In each side wall of the robot's cabinet, two of these hold the front and rear uprights parallel and at their distance, 800 pieces a year in all. The uprights' facing surfaces are 300 mm apart, each is 40 mm deep and 20 wide, and at each end an M5 x 45 cap screw comes through the upright on its centreline and stands 11 mm out of it. The outer panels lie flush against the uprights' outer faces, so the part may not stand out beyond their 20 mm width. The worst load is a 100 N push fore and aft at the cabinet's top, shared by both walls and stiffened by the screwed-on panels.

A length of 20 by 20 mm slotted profile in 6063 aluminium fits between the uprights and ends flush with their faces. It is sawn square to 300 mm, because its two end faces are what hold the frame square.

The profile's own 4.2 mm core hole is the tapping size for M5, so the ends are tapped without drilling. The threads are 14 mm deep and the screws enter 11, more than twice their diameter, which suits aluminium and leaves 3 mm before they bottom.

With 50 N on each wall the pull along the rail is small. What counts is the height of the clamped face, because the push racks the wall in its own plane; the panels limit only the width. With the panels off and the feet of the 746 mm uprights free to tilt, the wall's four rail ends would share 50 N x 0.746 m = 37 N m, about 9 N m each. Over the 10 mm from the screw to the face's edge that is 0.9 kN, against some 4 kN of clamping force from an M5 screw tightened to 4 N m, so 20 mm is enough. A 20 by 40 mm profile on edge would fit and be stiffer, but would take two screws at each end. A welded frame would be stiffer, but would need a jig and straightening. Here a fitter squares the wall as the screws go in.

CAD program (FreeCAD, mm):

```python
"""Side rail."""

import math
import FreeCAD as App
import Part
from FreeCAD import Vector

SIDES = (-1, 1)
SEAM_YS = (-162, 178)
GRID, SLOT_W, SLOT_LIP, SLOT_ROOM, SLOT_DEPTH, SLOT_WEB, CORE_D, PROFILE_R = 20, 6.2, 1.6, 11, 6.1, 1.5, 4.2, 1.5  # 20 series, slot 6
SIDE_RAIL_L = SEAM_YS[1] - SEAM_YS[0] - 2 * GRID


def profile_outline():
    """Corners (x, y) of a slotted profile, 20 wide."""
    half, web = GRID / 2, SLOT_WEB / math.sqrt(2)
    slot = [(SLOT_W / 2, 0), (SLOT_W / 2, SLOT_LIP), (SLOT_ROOM / 2, SLOT_LIP), (SLOT_ROOM / 2, half - web - SLOT_ROOM / 2), (half - web - SLOT_DEPTH, SLOT_DEPTH)]
    slot = [(-u, deep) for u, deep in slot] + slot[::-1]
    half_turn = [(half - deep, u) for u, deep in slot] + [(half, half)]
    half_turn += [(-u, half - deep) for u, deep in slot] + [(-half, half)]
    return half_turn + [(-x, -y) for x, y in half_turn]


def profile(length):
    """The slotted bar with its core hole, centred on the origin along z."""
    points = [Vector(x, y, -length / 2) for x, y in profile_outline()]
    bar = Part.Face(Part.makePolygon(points + points[:1])).extrude(Vector(0, 0, length))
    corners = [
        e for e in bar.Edges
        if min(abs(e.CenterOfMass.x), abs(e.CenterOfMass.y)) > GRID / 2 - 0.01
    ]
    bar = bar.makeFillet(PROFILE_R, corners)
    return bar.cut(Part.makeCylinder(CORE_D / 2, length + 2, Vector(0, 0, -length / 2 - 1)))


M5_DEPTH = 14


def end_taps(length):
    """Threads stand at their major diameter."""
    return [Part.makeCylinder(5 / 2, M5_DEPTH, Vector(0, 0, s * length / 2), Vector(0, 0, -s)) for s in SIDES]


length = SIDE_RAIL_L

rail = profile(length)
for tap in end_taps(length):
    rail = rail.cut(tap)

result = rail
Part.show(result)
```
